A V-block slides 25 mm up and down a spindle head. Design its anchor in the T-slot behind it. Axes: x to the right seen from behind, y up from the V's apex, z back from the block's seat.

- Slot: 32 mm wide to z = 6, then 40 mm wide to z = 13.5; open above and below.
- Lock screw: M8 at (0, -15), tip at z = 12; pulls about 6 kN (estimate).
- Dowels: two of 5 mm at (±8, -4), reaching z = 10, join this part to the block.
- Side screw: M5, from the left at z = 3, level with y = -4 at mid-travel. It ends the travel both ways. Tightened, it must press the block, which has 0.005 mm of side play, against the right wall.
- Round work of 4 to 30 mm in the 90 degree V must pass clear of this part.
- Grit and coolant; 300 a year.

The anchor is a T-nut, milled from toughened 42CrMo4 bar and blackened. It is 12 mm thick and starts 0.5 mm behind the block's seat, so the lock screw squeezes the slot's lips between block and nut. The M8 thread holds 11.5 mm of the screw.

The neck is 31.6 mm wide and the flange 39.2 mm, which reaches 3.6 mm behind each lip. The neck has 0.2 mm of air on each side, far more than the block's 0.005 mm. The side screw's push therefore goes through the dowels into the block, and the nut doesn't jam on the lips first. The dowel holes are 4.98 mm, for a press fit.

The side screw works in a pocket 2 mm deep in the neck's left flank. Its length is the 25 mm travel plus the 5 mm screw, so its ends stop the slide.

A 90 degree notch in the top lies 1.5 mm below the V and lets long work through. Its root has a 3.5 mm radius, which still clears the thinnest work.

CAD program (CadQuery, mm):

```python
"""Slide nut. Here z = 0 is its front face, 0.5 mm behind the block's seat; x and y are the brief's."""

import cadquery as cq

M5 = 5
M8 = 8
TIGHT = 0.01
WAY_W, LIP_W = 40, 32
TRAVEL = 25  # of the V-block
# these two heights are from the spindle's axis; their difference is the side screw's y
TRAVEL_Y = -13
APEX = -9
V_TOP = 18
RELIEF = 1.5
LOCK_Y = -15
PEGS = [(-8, -4), (8, -4)]
PEG_D = 5
SLIDE_TOP, SLIDE_BOTTOM, SLIDE_NECK, SLIDE_T, SLIDE_PLAY = 14, -25, 5.5, 12, 0.4
SLIDE_ROOT_R, POCKET_DEPTH, POCKET_R = 3.5, 2, 2.8
POCKET_L = TRAVEL + M5

length = SLIDE_TOP - SLIDE_BOTTOM
neck = cq.Workplane(origin=(0, SLIDE_BOTTOM, 0)).box(
    LIP_W - SLIDE_PLAY, length, SLIDE_NECK, centered=(True, False, False)
)
head = cq.Workplane(origin=(0, SLIDE_BOTTOM, SLIDE_NECK)).box(
    WAY_W - 2 * SLIDE_PLAY, length, SLIDE_T - SLIDE_NECK, centered=(True, False, False)
)

# Notched below the V, so that long work passes through.
notch = (
    cq.Workplane(origin=(0, -RELIEF, 0))
    .polyline([(0, 0), (V_TOP, V_TOP), (-V_TOP, V_TOP)])
    .close()
    .extrude(SLIDE_T)
    .edges(cq.selectors.NearestToPointSelector((0, -RELIEF, SLIDE_T / 2)))
    .fillet(SLIDE_ROOT_R)
)

# the side screw's tip runs in this pocket; tightened on its floor, it locks the block against the far wall
pocket = (
    cq.Workplane(origin=((SLIDE_PLAY - LIP_W) / 2, TRAVEL_Y - APEX, 0))
    .box(POCKET_DEPTH, POCKET_L, 2 * SLIDE_NECK, centered=(False, True, True))
    .edges("|X")
    .fillet(POCKET_R)
)

result = (
    neck.union(head)
    .cut(notch)
    .cut(pocket)
    .faces(">Z")
    .workplane(origin=(0, 0, 0))
    .pushPoints([(0, LOCK_Y)])
    .hole(M8)
    .pushPoints(PEGS)
    .hole(PEG_D - 2 * TIGHT)
)
```
